Please design the rod that ties the end of a lift's hoist belt to the tower. It hangs through a 15 mm shelf; heights are from the shelf's top. The hole is 16.8 mm round with a flat 6.3 mm from its axis, which must keep the rod from turning.

Above, a cup nut with an M16 thread stands on the shelf, 56 mm high, with a 14.8 mm nut on top. Below, another M16 nut ends at -45 mm and serves as a sensor's target. The sensor is 18 mm across, has a range of 8 mm and looks at the nut from the side at -42 mm, its face 18 mm from the rod's axis. It reports a slack belt when it loses sight of the nut. The belt's socket has a fork 29.6 mm wide inside, on a 12 mm pin at -116 mm, parallel to the hole's flat; its ears reach 16 mm above the pin, and its body begins 20 mm below the pin. The rod slides up 10 mm if the belt goes slack, and its thread must allow some levelling.

A belt pulls 4.8 kN at full load and is rated for 20 kN. If this rod breaks, the belt is lost. Need: 160 a year.

The rod is turned from 42CrMo4 bar, 32 mm at its head, and blackened. Even at the belt's rated 20 kN the M16 thread, with about 150 mm² left beside its flat, sees some 130 MPa. Mild steel would hold that, and the trips too: each loads the thread by at most 4.8 kN / 150 mm² = 32 MPa, and cut threads of any steel bear swings of some 37 MPa without end. The alloy steel is for a jolt, since the belt is lost with this rod. Quenched and tempered to 1000 MPa, it breaks at some 150 kN, mild steel at 54 kN.

The shank is 150 mm long, but its M16 thread is cut only 128 mm long, and the last 22 mm before the head are left plain. The thread reaches 8 mm past the upper nut and leaves about 5 mm below the lower one for levelling. A thread down to the head would leave about 26 mm, and that is too much. The head begins at -71 mm, and at -61 mm when the belt is slack. If the rod were levelled up by more than 10 mm, the head would then stand 2 mm before the sensor and hide the slack. With the short thread the rod can be levelled 5 mm up and 8 mm down, and with a slack belt its head stays 5 mm below the sensor. A flat milled 6 mm from the axis slides along the flat in the shelf's hole, so the belt can't twist the rod.

The head is milled to 29 mm over its last 40 mm, which leaves 0.6 mm in the fork. The pin's hole is 12.3 mm and lies 15 mm from the end, so the eye stays 5 mm clear of the socket's body.

The part in FreeCAD (millimetres):

```python
"""Belt anchor. z = 0 is its upper end, 78.8 mm above the shelf's top."""

import FreeCAD as App
import Part
from FreeCAD import Vector

SIDES = (-1, 1)
SOCKET_PIN_D = 12  # diameter of the socket's pin, h8
# The shank's M16 thread isn't drawn: it is cut over the upper 128 only, and the plain 22 keep the lower nut away from the head
ANCHOR_SHANK, ANCHOR_HEAD, ANCHOR_EYE = 150, (32, 60), (29, 40, SOCKET_PIN_D + 0.3, 15)  # eye: thickness, length, pin, pin from the end
ANCHOR_FLAT = 6  # from the axis; it keeps the anchor from twisting


def half_section(points):
    """Section of a round piece from its corners (radius, z)."""
    corners = [Vector(r, 0, z) for r, z in points]
    return Part.Face(Part.makePolygon(corners + corners[:1]))


def both(*values):
    return [side * v for v in values for side in SIDES]


(d, length), (t, eye, pin, edge) = ANCHOR_HEAD, ANCHOR_EYE
end = -ANCHOR_SHANK - length
anchor = half_section(
    [(0, 0), (6.5, 0), (8, -1.5), (8, -ANCHOR_SHANK), (d / 2, -ANCHOR_SHANK), (d / 2, end), (0, end)]
).revolve(Vector(0, 0, 0), Vector(0, 0, 1), 360)
for y in both((t + d) / 2):
    anchor = anchor.cut(Part.makeBox(d, d, eye, Vector(-d / 2, y - d / 2, end)))
flat_length = ANCHOR_SHANK - 4
anchor = anchor.cut(Part.makeBox(d, d, flat_length, Vector(ANCHOR_FLAT, -d / 2, -flat_length)))
anchor = anchor.cut(Part.makeCylinder(pin / 2, d, Vector(0, -d / 2, end + edge), Vector(0, 1, 0)))

result = anchor.removeSplitter()
Part.show(result)
```
